Each digit of an air-driven glove has a soft polyurethane bellows, and this piece closes its wrist end and lets the air in.

Measure from the middle of the 16 mm long block that houses it, with + toward the fingertip. The bellows' socket starts at +1.3 mm. It is 10.8 mm in bore, with a lead-in that narrows from 11.2 mm over the first 0.4 mm, 12 mm outside and 6.7 mm deep, with a notch 2.2 mm wide and 1 mm deep in its mouth, on the right as seen from above with the fingertip ahead; the bellows is curved, so it mustn't turn. The joint is permanent. On the other side comes a soft air tube, 6 mm outside and 4 mm in bore. The block's rear wall, from -8 to -6.8 mm, squeezes that tube in a round-topped notch 6.4 mm wide to keep it on.

Pressure runs from -0.8 to +1.5 bar, which pushes the inlet out of the socket with 14 N. Yearly need is 150,000.

It has to bond to polyurethane and still be stiff enough to hold a hose. A hard polyurethane, 60 Shore D, does both: it solvent-welds to the bellows and keeps its barbs. It is injection-moulded, with a pin from each end for the bore and the air passage. The passage runs through 13.1 mm of material, and the polyurethane would shrink tight on a straight pin. So it has 0.6° of draft a side, as the bore has: from 2.2 mm at the end wall to 2.5 mm at the tail's tip.

The spigot is 10.9 mm across and 4.6 mm long, so it is 0.1 mm tight in the socket, with a lead-in at its tip. Its full-size length, less the socket's lead-in, gives about 120 mm² of weld, and 14 N on that is 0.12 MPa. A 12 mm shoulder stops it at the socket's mouth. A 2 mm lug on the shoulder enters the notch and sets the bellows' curve.

The hose tail has two ridges of 5.4 mm, at -5.4 and -8.6 mm. The block's wall squeezes the tube between them, so a pull draws it against a ridge. The spigot and end wall are 1.2 mm thick, and the air passage is 2.2 mm at its narrowest.

The model, in OpenSCAD:

```openscad
// Bellows inlet. Polyurethane of 60 Shore D, about the middle of its block.

$fn = 96;
eps = 0.01;

PIN_DRAFT = 0.6;
LEAD_IN = 0.3;
ROOT_D = 12;
SKIN = 0.6;  // the least that fills
// the spigot enters the bellows' socket up to its shoulder; both are sized by steel
STUB = 1.3;
LAP = 4.6;
LAP_GRIP = 0.05;
LAP_LEAD = 0.2;
// a lug on the shoulder and a notch in the socket keep the curve in its plane
CLOCK_W = 2;
CLOCK_L = 0.8;
END_WALL = 1.2;  // of the inlet's end and of its spigot
SPIGOT_R = ROOT_D / 2 - SKIN + LAP_GRIP;
BAND = 8;
BLOCK = 16;
TUBE_D = 6;
TUBE_BORE = 4;
PASSAGE = 2.2;
// hose tails for 6 x 4 tube
BARB_NECK = 2.6;
BARB_PITCH = 3.2;
SHANK_D = 4.6;
BARB_D = 5.4;
TUBE_RIDGES = 2;  // on this tail
BARB = BARB_NECK + TUBE_RIDGES * BARB_PITCH;
PINCH_AT = 5.2;
INLET_BARB = PINCH_AT - BLOCK / 2;

// The hole of a core pin along y: of that diameter at the pin's tip, and wider toward the face where it draws out.
module cored(tip, face, diameter = PASSAGE) {
    length = abs(face - tip) + eps;
    translate([0, tip, 0])
        rotate([face > tip ? -90 : 90, 0, 0])
            cylinder(h = length, r1 = diameter / 2, r2 = diameter / 2 + length * tan(PIN_DRAFT));
}

// A solid about the y axis, from the corners [radius, y] of its outline.
module turned(corners) {
    rotate([-90, 0, 0])
        rotate_extrude()
            polygon(concat([[0, corners[0][1]]], corners, [[0, corners[len(corners) - 1][1]]]));
}

// Corners [radius, y] of a hose tail, from behind its first ridge to its tip.
function barb_outline(ridges) = concat(
    [for (k = [0 : ridges - 1], corner = [[SHANK_D / 2, LEAD_IN], [BARB_D / 2, 0]])
        [corner[0], BARB_NECK + k * BARB_PITCH - corner[1]]],
    [[TUBE_BORE / 2, BARB_NECK + ridges * BARB_PITCH]]
);

// A hose tail along +y from the origin, without its passage; its root runs on behind.
module barb(ridges = TUBE_RIDGES) {
    turned(concat([[SHANK_D / 2, -1]], barb_outline(ridges)));
}

MOUTH = STUB - BAND / 2;

// The neck from y = rear to its shoulder, with the lug on the shoulder.
module shoulder(rear) {
    intersection() {
        turned([[ROOT_D / 2, rear], [ROOT_D / 2, MOUTH + CLOCK_L]]);
        union() {
            translate([-ROOT_D, rear - 1, -ROOT_D])
                cube([2 * ROOT_D, MOUTH - rear + 1, 2 * ROOT_D]);
            translate([SPIGOT_R - SKIN, MOUTH - eps, -CLOCK_W / 2])
                cube([2 * SKIN, CLOCK_L + 2 * eps, CLOCK_W]);
        }
    }
}

// A neck from y = rear, its shoulder and lug, and the spigot with its lead-in.
module spigot(rear) {
    shoulder(rear);
    turned([
        [SPIGOT_R, (rear + MOUTH) / 2],
        [SPIGOT_R, MOUTH + LAP - 4 * LAP_LEAD],
        [SPIGOT_R - LAP_LEAD, MOUTH + LAP]
    ]);
}

shift = (BLOCK - BAND) / 2;

difference() {
    union() {
        translate([0, shift, 0])
            spigot(MOUTH - END_WALL);
        turned([[TUBE_D / 2, INLET_BARB], [TUBE_D / 2, shift + MOUTH - END_WALL / 2]]);
        translate([0, INLET_BARB, 0])
            rotate([0, 0, 180])
                barb();
    }
    cored(shift + MOUTH, shift + MOUTH + LAP, 2 * (SPIGOT_R - END_WALL));
    cored(shift + MOUTH + eps, INLET_BARB - BARB);
}
```
